- Front support roller of a 3.4 kg household robot. It sits in a swivelling fork and also scrubs round when the robot turns on the spot.
- Datum: the roller's pin, 2.5 mm thick, steel, fixed in the fork 10 mm above the floor.
- The fork's ceiling is 12 mm above the pin. Its cheeks are 12.8 mm apart at the ceiling and, with their draft, 13.05 mm at the pin.
- Load up to 17 N; speed 0.3 m/s, which is some 280 rpm.
- Hard floors, carpets, dust, hair and damp; no lubrication after assembly.
- One per robot, 60,000 a year.

The pin's height fixes the radius at 10 mm. I make the roller 12.2 mm wide, so it fills the fork with 0.3 mm on each side at its top and 0.4 mm at the pin, and leaves hair little room to get in.

Nylon runs dry on steel and resists wear. The pressure on the pin is only 17 N / (2.5 × 12.2 mm) = 0.6 MPa. Nylon swells in damp, so the bore is 2.7 mm and keeps 0.2 mm of play.

The tread is slightly crowned, 0.15 mm lower at 2 mm from the middle and falling away beyond. It touches a hard floor along a narrow line and scrubs little when the fork swings round.

A solid roller would cool slowly and sink, so both faces are cored out between hub and rim, down to a 2.2 mm web. It is injection moulded, with a pin gate on the web, where the stub can't touch the fork.

CAD program (CadQuery, mm):

```python
"""Caster roller, drawn lying on its side: z runs along the pin, from the middle of the roller's width."""

import cadquery as cq

PIN_FREE = 2.7
CASTER_R = 10


def make_caster_roller():
    rim_r = 8.8
    half = [(PIN_FREE / 2, 6.1), (3, 6.1), (3.1, 1.1), (6.9, 1.1), (7, 6.1), (rim_r, 6.1), (CASTER_R - 0.15, 2)]
    section = [*half, (CASTER_R, 0), *((r, -z) for r, z in half[::-1])]
    return (
        cq.Workplane("XZ")
        .polyline(section)
        .close()
        .revolve(360, (0, 0), (0, 1))
        .edges("%CIRCLE")
        .filter(lambda e: abs(e.radius() - rim_r) < 1e-4)
        .fillet(0.8)
    )


result = make_caster_roller()
```
